Speed levers on our jig borer stand in pairs, and each pair shares a slot in the selector's round cover. Design the outer lever of the pair. There are two pairs, so 80 a year.

Distances are from the stud on which the levers swing. The lever screws into a hub with a flat 38 mm out and an M10 thread 18 mm deep. It leaves the cover through the slot at 200 mm; there it must be straight and no thicker than 15 mm.

The inner lever is straight and lies 28 mm nearer the machine. It carries a 32 mm ball, centred 345 mm out. Yours gets the same size of ball, with an M8 thread; the ball's centre lies 14 mm beyond its flat. The operator must be able to grip either ball alone.

The hand force is estimated at 40 N, to be tested, and the swing is about 30°.

Two straight levers 28 mm apart can't both carry 32 mm balls; the balls would overlap. So this one bends toward the operator. Its end is offset by 34 mm, and with the slant of the ball itself that leaves about 36 mm between the two balls, enough for fingers.

The bend of 25° starts about 237 mm from the stud, well outside the cover, so the part in the slot stays straight. Its radius is 60 mm, five times the rod's 12 mm, which is gentle for cold bending.

The M10 root is the weakest section, at the 8 mm groove beside its shoulder. With the ball's centre 298 mm from the hub's flat, 40 N gives 12 N m, or about 240 N/mm² in the groove. C45 stays below its yield there, and the 12 mm shoulder on the flat relieves the root further.

The lever is bright bar, threaded at both ends while still straight and then bent.

A die can't cut a thread right up to its shoulder, and without room for it to run out neither the lever nor the ball would seat. So there is a groove 2.5 mm wide at each shoulder, 8 mm in diameter at the M10 and 6.2 mm at the M8.

The thread alone doesn't settle which way the bend points once the M10 is tight, and the ball could end up sideways or against the inner lever. So each straight lever is first screwed home in its own hub and marked on the operator's side, then bent toward the mark. It goes back into the same hub before the inner lever is fitted, which the bend could strike as it turns. Thread lock holds it there, as 40 N on a ball 40 mm off the thread's axis also twists the root with 1.6 N m, and one way of the swing would unscrew it.

CAD program (FreeCAD, mm):

```python
"""Cranked speed lever.

The origin is on the hub's flat, 38 mm from the stud; z runs outward along the lever, and +y points to the operator.
"""

import math
import FreeCAD as App
import Part
from FreeCAD import Vector

ORIGIN = Vector(0, 0, 0)
SPEED_LEVER_R = 345
SELECTOR_HUB_D = 80


def stepped(start, diameter, end, place=ORIGIN, direction=Vector(0, 0, 1), lead=0.8):
    """A shaft along direction from place, chamfered at both ends."""
    shaft = Part.makeCylinder(diameter / 2, end - start, place + direction * start, direction)
    rims = [e for e in shaft.Edges if isinstance(e.Curve, Part.Circle)]
    return shaft.makeChamfer(lead, rims)


def grooved(shaft, diameter, start, end, place=ORIGIN, direction=Vector(0, 0, 1)):
    """The shaft, turned down to diameter from start to end."""
    stock, core = (Part.makeCylinder(d / 2, end - start, place + direction * start, direction) for d in (diameter + 4, diameter))
    return shaft.cut(stock.cut(core))


def bent_rod(diameter, points, radius):
    """A round rod from +z, bent once in the YZ plane towards +y."""
    start, corner, end = points
    turn = math.atan2(end.y - corner.y, end.z - corner.z)
    bend_z = corner.z - radius * math.tan(turn / 2)

    def on_bend(angle):
        return Vector(0, radius * (1 - math.cos(angle)), bend_z + radius * math.sin(angle))

    path = Part.Wire([
        Part.LineSegment(start, on_bend(0)).toShape(),
        Part.Arc(on_bend(0), on_bend(turn / 2), on_bend(turn)).toShape(),
        Part.LineSegment(on_bend(turn), end).toShape(),
    ])
    profile = Part.Wire([Part.makeCircle(diameter / 2, start, Vector(0, 0, 1))])
    return path.makePipeShell([profile], True, False)


HUB_SOCKET = 22  # the M10 root ends at this distance from the stud
SPEED_LEVER_L, SPEED_LEVER_D, CRANK_RADIUS = SPEED_LEVER_R - SELECTOR_HUB_D / 2 - 12, 12, 60
CRANK_PATH = [ORIGIN, Vector(0, 0, SPEED_LEVER_L - 80), Vector(0, 34, SPEED_LEVER_L - 8)]  # +y is marked with the straight lever tight in its own hub
RUN_OUT = 2.5  # width of the groove between a thread and its shoulder

crank_direction = (CRANK_PATH[2] - CRANK_PATH[1]).normalize()

lever = bent_rod(SPEED_LEVER_D, CRANK_PATH, CRANK_RADIUS)
lever = lever.fuse([
    grooved(stepped(HUB_SOCKET + 2 - SELECTOR_HUB_D / 2, 10, 1), 8, -RUN_OUT, 2),
    grooved(stepped(-1, 8, 12, CRANK_PATH[2], crank_direction), 6.2, -2, RUN_OUT, CRANK_PATH[2], crank_direction),
]).removeSplitter()

result = lever
Part.show(result)
```
